- Carries the bonded glass of a small interferometer inside an aluminium housing.
- Datum: the reference beam is x = 0 and the housing's underside z = 0; depth is from the housing's inner floor.
- Floor seats 11 mm wide and 2 mm deep, with M3 threads, at (x, z) = (−14, 36), (−60, 36) and (−14, 236).
- The glass backs lie 10 mm off the floor: 20 mm cubes at x = 0 and −50, z = 88 and 148; a 20 mm prism at (0, 207); a 24 mm long prism at (−25, 148); a 20 mm step plate, z = 119 to 135.
- Three beam dumps, 5 mm along x and 16 mm high, are bonded beside the cubes: x = −68 to −63 at z = 88 and 148, and x = 13 to 18 at z = 88.
- The cubes at x = −50 are aligned before bonding and need 0.3 mm of play.
- A 12 mm beam enters through the floor at (0, 207).
- A wedge holder slides 4 mm each way along x on M3 screws at (±20, 110.7).
- Free room: x −72 to 12 for z 10 to 29, widening to 50 by z 69 and up to z 162; −28 to 23 for z 170 to 255. Into it a 3 mm probe stands 6 mm out of the floor at (0, 242), and a camera hangs down to z 161 over x −64 to −36.
- 0 to 20 °C; 172 g of glass.
- 12 a year.

Temperature decides the material. Over 20 K an aluminium plate would grow 6.6 µm more than a 20 mm glass cube and strain its bond. Titanium differs by only 0.6 µm. The plate is milled 7 mm thick.

The aluminium housing still moves. Over the 200 mm between feet it outgrows titanium by 200 × 15 × 10⁻⁶ × 20 = 0.06 mm. The foot at (−14, 36) is therefore solid, and the other two hang on blades 1 mm thick, each soft along the line to the solid foot. Counting only the straight 9.6 mm of the shorter blade, the stress is about 205 MPa against a yield of 275 MPa.

Fences 1 mm high locate the glass and are milled in one set-up with its face. They touch the reference cubes but stand 0.3 mm clear of the two that are aligned. Round feet fit the floor seats, with recessed M3 heads. A 14 mm hole admits the beam.

The part in CadQuery (millimetres):

```python
"""Baseplate. It carries the bonded optics on three feet. Two hang on blades, so that the housing's growth with heat doesn't bend it.
x and z are the brief's; y runs toward the housing's inner floor, which lies at y = 20"""

import cadquery as cq

CLEAR = {2: 2.4, 3: 3.4, 4: 4.5, 5: 5.5, 6: 6.6, 8: 9, 10: 11, 12: 13.5}
FLOOR = 20
BEAM_SPACING, CUBE, UPPER_ROW, LOWER_ROW = 50, 20, 148, 88  # optical layout
SOURCE_Z = 207
BANDS = 5
BAND_STEP = 0.28
STEP_PLATE_THICK = 15.7
WEDGE_GAP = 1
WEDGE, SLIDE, SLIDE_SCREW_X = (24, 16, 12), (56, 10, 4), 20
TARGET_X, GAP_X = -BEAM_SPACING, -BEAM_SPACING / 2
CUBE_PLAY = 0.3  # beside the two cubes over the target, which are aligned before their bond is cured
CUBES = [(x, z) for x in (0, TARGET_X) for z in (UPPER_ROW, LOWER_ROW)]
FOOT_X, FOOT_Z = (-14, -60), (36, 236)
FOOT_PAD, BLADE = 8, 1  # half a foot's pad; thickness of its blade
FOOT_D, FOOT_HEIGHT, FOOT_SEAT = 11, 3, 2  # each foot stands in a bored seat of the housing
BASEPLATE_ROUND, BASEPLATE_RECESS = 3.2, 5
FENCE, FENCE_HEIGHT, FENCE_END = 3, 1, 4
STEP_PLATE_Z = UPPER_ROW - CUBE / 2 - FENCE - STEP_PLATE_THICK - BANDS // 2 * BAND_STEP
WEDGE_Z = STEP_PLATE_Z - WEDGE_GAP
SLIDE_SCREWS = [(x, WEDGE_Z - WEDGE[2] + SLIDE[1] / 2) for x in (-SLIDE_SCREW_X, SLIDE_SCREW_X)]
OPTICS = [(x, z, CUBE_PLAY if x else 0) for x, z in CUBES + [(0, SOURCE_Z)]]  # middle of each cube and of the fold prism, and its play
BASEPLATE_SCREWS = [(FOOT_X[i], FOOT_Z[j]) for i, j in ((0, 0), (1, 0), (0, 1))]
BLADED_FOOT = [(BLADE / 2, FOOT_PAD), (FOOT_PAD, FOOT_PAD), (FOOT_PAD, -FOOT_PAD), (-FOOT_PAD, -FOOT_PAD), (-FOOT_PAD, FOOT_PAD), (-BLADE / 2, FOOT_PAD)]
BASEPLATE = [(-30, 64), (-30, 28), (-4, 28), (18, 62), (18, 92), (30, 100), (30, 122), (18, 130), (18, 244), (10, 244),
             (10, FOOT_Z[1] + BLADE / 2), *[(FOOT_X[0] + b, FOOT_Z[1] + a) for a, b in BLADED_FOOT], (10, FOOT_Z[1] - BLADE / 2),
             (10, 221), (-22, 221), (-22, 159), (-68, 159), (-68, 64),
             (FOOT_X[1] - BLADE / 2, 64), *[(FOOT_X[1] - a, FOOT_Z[0] + b) for a, b in BLADED_FOOT], (FOOT_X[1] + BLADE / 2, 64)]

half, face, crest, back = CUBE / 2, CUBE / 2, CUBE / 2 - FENCE_HEIGHT, FLOOR - FOOT_HEIGHT


def fence(x0, x1, z0, z1):
    """A block that stands on the plate's face, up to the crest."""
    return cq.Workplane().box(x1 - x0, face - crest, z1 - z0, centered=False).translate((x0, crest, z0))


plate = (
    cq.Workplane("XZ", origin=(0, back, 0))
    .polyline(BASEPLATE).close()
    .extrude(back - face)
    .edges("|Y").fillet(BASEPLATE_ROUND)
)
feet = (
    cq.Workplane("XZ", origin=(0, FLOOR + FOOT_SEAT, 0))
    .pushPoints(BASEPLATE_SCREWS)
    .circle(FOOT_D / 2 - 0.02)
    .extrude(FOOT_HEIGHT + FOOT_SEAT)
)
plate = plate.union(feet)

# Each glass has a fence and an end stop, all milled in one set-up; the first cube's are also the prism's and the step plate's end stops
for x, z, play in OPTICS:
    left, right, low, high = x - half, x + half, z - half, z + half
    plate = plate.union(fence(left - FENCE, left - play, low + 1, high - 1))
    plate = plate.union(fence(right - FENCE_END, right, low - FENCE, low - play))
plate = plate.union(fence(GAP_X - 7, GAP_X + 4, UPPER_ROW - half - FENCE, UPPER_ROW - half))
plate = plate.union(fence(-half - FENCE, -half, STEP_PLATE_Z + 2, STEP_PLATE_Z + 13))
for x, _ in SLIDE_SCREWS:  # the wedge slide runs along these two
    plate = plate.union(fence(x - FENCE_END / 2, x + FENCE_END / 2, WEDGE_Z - WEDGE[2] - FENCE, WEDGE_Z - WEDGE[2]))

result = (
    plate.copyWorkplane(cq.Workplane("XZ", origin=(0, face, 0)))
    .pushPoints(SLIDE_SCREWS).hole(3)
    .pushPoints(BASEPLATE_SCREWS).cboreHole(CLEAR[3], 6, BASEPLATE_RECESS)
    .pushPoints([(0, SOURCE_Z)]).hole(14)
)
```
